This cover closes the gearbox at a robot's elbow and carries the three motors of its wrist, each 11.5 kg and 130 mm square, with a 110 mm pilot and four M8 on a 145 mm circle. From the gearbox's centre axis the motors sit at 0, 0 and at x −133.7, y ±68.1; the outer two carry pinions 105 mm across, which must come out with them and mesh at 150 mm centres. On the centre axis it also holds the 85 mm outer ring of a ball bearing, whose 13 mm width begins at the housing's rear face and runs into the cover, with a 3 mm wave spring of 400 N behind it. The housing opens 304 x 264 mm, centred at x −40, save where 26 mm bosses for the cover's M8 screws and two pins stand into it. The pins are an 8 mm dowel at x 68, y 128 and an 8 mm diamond pin at x −10, y −128; the joint must hold grease, and 400 covers are needed a year.

Everything here depends on three motor bores and one bearing seat standing true to each other, so all are in a single plate, and the seat and the outer two bores are cut in one set-up. It is sand cast in A356, 25 mm thick, and milled on both faces.

The outer two bores go right through at 110 mm, which lets a motor leave with its 105 mm pinion still on. The web between them is 26 mm. The centre motor needs only a 5 mm deep register, because the bearing seat lies in front of it. That seat is 85.02 mm, so the ring can slide under the wave spring.

Fourteen M8 screws run round the joint to press its paper gasket evenly. Their heads all lie in counterbores, since some end up under a motor's flange. Two reamed holes fit the housing's two pins and fix the 150 mm gear centres before the screws are tightened.

The model, in CadQuery:

```python
"""Gear cover."""

import math
import cadquery as cq

PITCH = {4: 0.7, 5: 0.8, 6: 1, 8: 1.25, 10: 1.5, 12: 1.75, 16: 2, 20: 2.5}
CLEARANCE = {4: 4.5, 5: 5.5, 6: 6.6, 8: 9, 10: 11, 12: 13.5, 16: 17.5, 20: 24}
HEAD = {4: 7, 5: 8.5, 6: 10, 8: 13, 10: 16, 12: 18, 16: 24, 20: 30}  # ISO 4762


def polar(radius, angle):
    return radius * math.cos(math.radians(angle)), radius * math.sin(math.radians(angle))


def circle_of(count, diameter, start=0):
    return [polar(diameter / 2, start + 360 * k / count) for k in range(count)]


def turn(profile):
    """Revolves (diameter, z) corners about the Z axis."""
    return cq.Workplane("XZ").polyline([(d / 2, z) for d, z in profile]).close().revolve(360, (0, 0), (0, 1))


def drilled(on, points, d, depth, tap=0, tap_depth=0):
    """Drilled holes that go down from a plane; a thread stands at its major diameter."""
    mouth = [(tap, 0), (tap, -tap_depth), (d, -tap_depth)] if tap else [(d, 0)]
    cutter = turn([(0, 0), *mouth, (d, 0.3 * d - depth), (0, -depth)]).val()
    return cq.Workplane(on).pushPoints(points).eachpoint(lambda loc: cutter.moved(loc), True)


STOCK = 3  # machining stock on castings
DRAFT = 1.2
LEAD_SLOPE = math.tan(math.radians(30))
GASKET = 0.5
MOTOR_PILOT, MOTOR_CIRCLE, MOTOR_M, MOTOR_FLANGE, MOTOR_SCREW = 110, 145, 8, 11, 25
GEARBOX_FACE = -185
GEARBOX_HALF = 148
GEARBOX_LEFT = -214
GEARBOX_RIGHT = 126
COVER_T = 25
WRIST_CENTRES = 2.5 * (80 + 40) / 2
ROLL_MOTOR_ANGLE, BEND_MOTOR_ANGLE = 153, 207
MOTOR_SPOTS = [polar(WRIST_CENTRES, ROLL_MOTOR_ANGLE), polar(WRIST_CENTRES, BEND_MOTOR_ANGLE), (0, 0)]
COVER_ROW = [(108, 62), (104, 122), (30, 128), (-50, 128), (-106, 134), (-200, 130), (-202, 44)]  # one half; the last three lie sunk under a motor's flange
COVER_M, COVER_GRIP = 8, 15
COVER_DOWELS, DOWEL = [(68, 128), (-10, -128)], (8, 24)
GEAR_BEARING = (60, 85, 13)
BEND_GEAR_X = -198
WAVE_ROOM = 3
SLIP = 0.02
GEAR_NEST = GEAR_BEARING[1] + SLIP  # G6
COVER_BACK = -GASKET - COVER_T

front = cq.Plane((0, 0, -GASKET), (1, 0, 0), (0, 0, 1))
back = cq.Plane((0, 0, COVER_BACK), (1, 0, 0), (0, 0, -1))

# The cast plate, drafted from its parting and milled on both faces
inset = STOCK * math.tan(math.radians(DRAFT))
skin = (
    cq.Sketch()
    .rect(GEARBOX_RIGHT - GEARBOX_LEFT - 2 * inset, 2 * (GEARBOX_HALF - 3 - inset))
    .vertices()
    .fillet(20 - inset)
)
piece = (
    cq.Workplane(cq.Plane(((GEARBOX_LEFT + GEARBOX_RIGHT) / 2, 0, -GASKET), (1, 0, 0), (0, 0, -1)))
    .placeSketch(skin)
    .extrude(COVER_T, taper=DRAFT)
)

# Bearing seat, cast room and motor register in the middle
seat_floor = BEND_GEAR_X - GEARBOX_FACE - WAVE_ROOM
register_floor = COVER_BACK + 5
piece = piece.cut(
    turn(
        [
            (0, -GASKET),
            (GEAR_NEST + 2 * LEAD_SLOPE, -GASKET),
            (GEAR_NEST, -GASKET - 1),
            (GEAR_NEST, seat_floor),
            (73 + (5 - seat_floor) / 20, seat_floor),
            (73 + (5 - register_floor) / 20, register_floor),
            (MOTOR_PILOT, register_floor),
            (MOTOR_PILOT, COVER_BACK + 1),
            (MOTOR_PILOT + 2 * LEAD_SLOPE, COVER_BACK),
            (0, COVER_BACK),
        ]
    )
)

# Motor registers with their lead-in, and the sunk cover bolts
piece = (
    piece.copyWorkplane(cq.Workplane(back))
    .pushPoints(MOTOR_SPOTS[:2])
    .cskHole(MOTOR_PILOT, MOTOR_PILOT + 2 * LEAD_SLOPE, 60)
)
piece = (
    piece.copyWorkplane(cq.Workplane(back))
    .pushPoints([(u, side * v) for u, v in COVER_ROW for side in (1, -1)])
    .cboreHole(CLEARANCE[COVER_M], HEAD[COVER_M] + 1.5, COVER_T + GASKET - COVER_GRIP)
)

# Dowel holes
piece = piece.cut(drilled(front, COVER_DOWELS, DOWEL[0], 17))

# Threads for the motors' screws
pitch = PITCH[MOTOR_M]
thread = math.ceil(MOTOR_SCREW - MOTOR_FLANGE + 1.5 * pitch)
motor_screws = [(x + u, y + v) for x, y in MOTOR_SPOTS for u, v in circle_of(4, MOTOR_CIRCLE, 45)]
piece = piece.cut(
    drilled(
        back,
        motor_screws,
        round(MOTOR_M - pitch, 1),
        math.ceil(thread + 2 * pitch + 0.3 * MOTOR_M),
        tap=MOTOR_M,
        tap_depth=thread,
    )
)

result = piece
```
